- Presses on the outside of one curved plug blade and carries about 15 A.
- Datum: plug axis and the receptacle's flange front; depths run back.
- Fixing: inner face of a plate at radius 20.2, front edge at depth 29.8; two 2 mm rivets at depth 32.8, 4.4 mm apart. A second spring lies over it there.
- Blade: outer face at radius 13.6, through a slot whose outer edge is at radius 14. Play lets the spring's tip wander up to 1.1 mm.
- Wanted: 12 to 25 N on the blade, with no sheared edge scraping it.
- The plug turns 16 to 25° clockwise. The shortest blade's trailing end starts 28° anticlockwise of the spring's centre line; the spring should help to hold it once turned.
- Room: 12 mm between side walls; a stop at radius 17.3, down to depth 9.5.
- Dry air, -40 to 75 °C; 200,000 a year.

A spring that also conducts suggests brass; half-hard C260 strip, 1 mm thick and 10.4 mm wide, is pierced and bent in a progressive die.

The tab lies on the plate. The strip then steps inward and runs forward 14.4 mm, leaning 5.5° toward the blade. Its flare turns out 55°, and its smooth crest stands at radius 13.0. A blade on the crest lifts it about 0.6 mm, for an estimated 18 N. At the plate's edge that gives 18 × 19.4 / (10.4 × 1² / 6) ≈ 200 MPa.

The flare's tip stands 1.1 mm outside the slot's edge, so even a displaced spring meets the blade with a slope.

A dimple 0.8 mm high sits 3.15 mm to the anticlockwise side. After a 16° turn the shortest blade ends 12° from the centre line, at 13.6 × sin 12° = 2.8 mm, and the dimple drops behind it. Until then the blade rides on the dimple, at about 23 N.

The part in CadQuery (millimetres):

```python
"""Outer contact spring. Its tab lies on the plate; it steps inward, and leans on the blade's outside with the crest of its flare."""

from math import copysign, cos, radians, sin
import cadquery as cq

PLATE_R = 22.2
PLATE_T = 2
RIVET_HOLE = 2.1
RIVET_DEPTH = 32.8
RIVET_PITCH = 4.4
LEAF_T, TAB_W, TAB_END, FLARE_R, DIMPLE_BACK = 1, 10.4, 35.8, 1.6, 2.4
OUTER_TAB, OUTER_RUN, OUTER_LEAN, OUTER_L, OUTER_FLARE = 8, 1.8, 5.5, 14.4, (55, 1.6)  # a flare's angle and length
DETENT_SIDE, DETENT_H = 3.15, 0.8  # the outer leaf's dimple drops behind its blade as the plug locks


def polar(r, angle):
    return cq.Vector(r * cos(radians(angle)), r * sin(radians(angle)))


def bent(start, heading, thickness, *steps):
    """The section of a bent strip from its middle line; a step is a flat length or (angle, inside radius)."""
    # the middle and the end of each step, with the heading there
    stations = [(cq.Vector(*start), heading)]
    for step in steps:
        point, way = stations[-1]
        if isinstance(step, tuple):
            angle, radius = step[0], step[1] + thickness / 2
            inward = way + copysign(90, angle)
            centre = point + polar(radius, inward)
            stations += [(centre - polar(radius, inward + turn), way + turn) for turn in (angle / 2, angle)]
        else:
            stations += [(point + polar(length, way), way) for length in (step / 2, step)]
    right, left = [
        [(point + polar(side * thickness / 2, way + 90)).toTuple()[:2] for point, way in stations]
        for side in (-1, 1)
    ]

    # up the right side, and back down the left
    section = cq.Workplane("XZ").moveTo(*right[0])
    for i, step in enumerate(steps):
        if isinstance(step, tuple):
            section = section.threePointArc(right[2 * i + 1], right[2 * i + 2])
        else:
            section = section.lineTo(*right[2 * i + 2])
    section = section.lineTo(*left[-1])
    for i, step in reversed(list(enumerate(steps))):
        if isinstance(step, tuple):
            section = section.threePointArc(left[2 * i + 1], left[2 * i])
        else:
            section = section.lineTo(*left[2 * i])
    return section.close()


def emboss(sheet, shape, place, thickness):
    """Raises the shape from a sheet's face, and sinks it into the back."""
    sunk = place * cq.Location((0, 0, -thickness))
    return sheet.union(cq.Workplane(obj=shape.moved(place))).cut(cq.Workplane(obj=shape.moved(sunk)))


def dimple(height, thickness):
    cone = cq.Solid.makeCone(thickness / 2 + height, thickness / 2, height)
    return cq.Workplane(obj=cone).faces(">Z").edges().fillet(thickness / 2).val()


def upright(heel, lean, side):
    """The root of a leaf's straight part, after the bend that begins at heel; z lies across the strip, toward the blade."""
    centre = cq.Vector(heel.x, 0, heel.y + 1.5 * LEAF_T)
    return cq.Location(centre, cq.Vector(0, 1, 0), lean) * cq.Location(
        cq.Vector(-1.5 * LEAF_T, 0, 0), cq.Vector(0, 1, 0), 90 * side
    )


OUTER_KNEE = cq.Vector(PLATE_R - PLATE_T - 2 * LEAF_T, OUTER_TAB - TAB_END + 1.5 * LEAF_T)
OUTER_HEEL = OUTER_KNEE - cq.Vector(OUTER_RUN, 0)

leaf = bent(
    (PLATE_R - PLATE_T - LEAF_T / 2, -TAB_END), 90, LEAF_T,
    OUTER_TAB, (90, LEAF_T), OUTER_RUN, (OUTER_LEAN - 90, LEAF_T),
    OUTER_L, (-OUTER_FLARE[0], FLARE_R), OUTER_FLARE[1],
).extrude(TAB_W / 2, both=True)

place = upright(OUTER_HEEL, -OUTER_LEAN, -1) * cq.Location((OUTER_L - DIMPLE_BACK, DETENT_SIDE, LEAF_T / 2))
leaf = emboss(leaf, dimple(DETENT_H, LEAF_T), place, LEAF_T)

rivet_holes = (
    cq.Workplane("YZ", origin=(PLATE_R, 0, -RIVET_DEPTH))
    .rarray(RIVET_PITCH, 1, 2, 1)
    .circle(RIVET_HOLE / 2)
    .extrude(-2 * PLATE_T)
)
leaf = leaf.cut(rivet_holes)

result = leaf
```
